Motors leave our factory with a ground shaft end and its key fitted, and both must reach the customer undamaged. Design a cover that the fitter pulls off by hand, without tools, before mounting a pulley. It should catch the eye, so that nobody starts the motor with it on.

The shaft end is 24 mm j6 and 50 mm long, measured from its shoulder, with a 1 mm chamfer at the tip and an M8 thread in its end face. The key is 8 mm wide and lies from 5 to 45 mm from the shoulder. Its top is 15 mm from the shaft axis.

The cover sees knocks in transport and storage, but no working load. It must stay on when the motor is tipped or carried. Quantity: 20,000 a year.

A cover that is pushed on and pulled off by hand has to stretch a little and must not scratch a ground surface. Soft LDPE does both. It is injection-moulded in yellow, with a 1.4 mm wall that cushions knocks.

The inside is tapered. At the mouth it measures 24.6 mm, so it starts easily over the shaft. At the closed end it is 23.7 mm, 0.3 mm tighter than the shaft, so only about the last third grips. The same taper lets the moulding come off its core.

A raised channel covers the key. It has 0.5 mm of room on each side at the mouth and narrows to just under 0.1 mm at the key's far end, so the key doesn't hold the sleeve back. The mouth stops 1 mm short of the shoulder, which lets the end wall seat on the shaft's tip. That wall has a 9 mm hole in its middle.

The model, in CadQuery:

```python
"""Shaft sleeve."""

import cadquery as cq

END_D = 24
END_L = 50
KEY_W = 8
KEY_H = 7
KEY_DEPTH = 4


def sleeve_body(wall):
    """The sleeve's room, or its outside; both narrow toward the shaft's tip, which the sleeve grips by 0.3."""
    tip, r, half = -END_L - wall, END_D / 2 + wall, KEY_W / 2 + 0.5 + wall
    top = r + KEY_H - KEY_DEPTH + 0.5
    barrel = (
        cq.Workplane("XY")
        .polyline([(-1, 0), (-1, r + 0.31), (tip, r - 0.15), (tip, 0)])
        .close()
        .revolve(360, (0, 0, 0), (1, 0, 0))
    )
    key = (
        cq.Workplane("YZ", origin=(-1, 0, 0))
        .polyline([(-half, 3), (half, 3), (half, top), (-half, top)])
        .close()
        .extrude(tip + 1, taper=0.55)
    )
    return barrel.union(key)


bore = cq.Workplane("YZ", origin=(-END_L - 2, 0, 0)).circle(9 / 2).extrude(END_L + 2)

result = (
    sleeve_body(1.4)
    .faces("<X")
    .edges()
    .fillet(0.6)
    .cut(sleeve_body(0))
    .cut(bore)
)
```
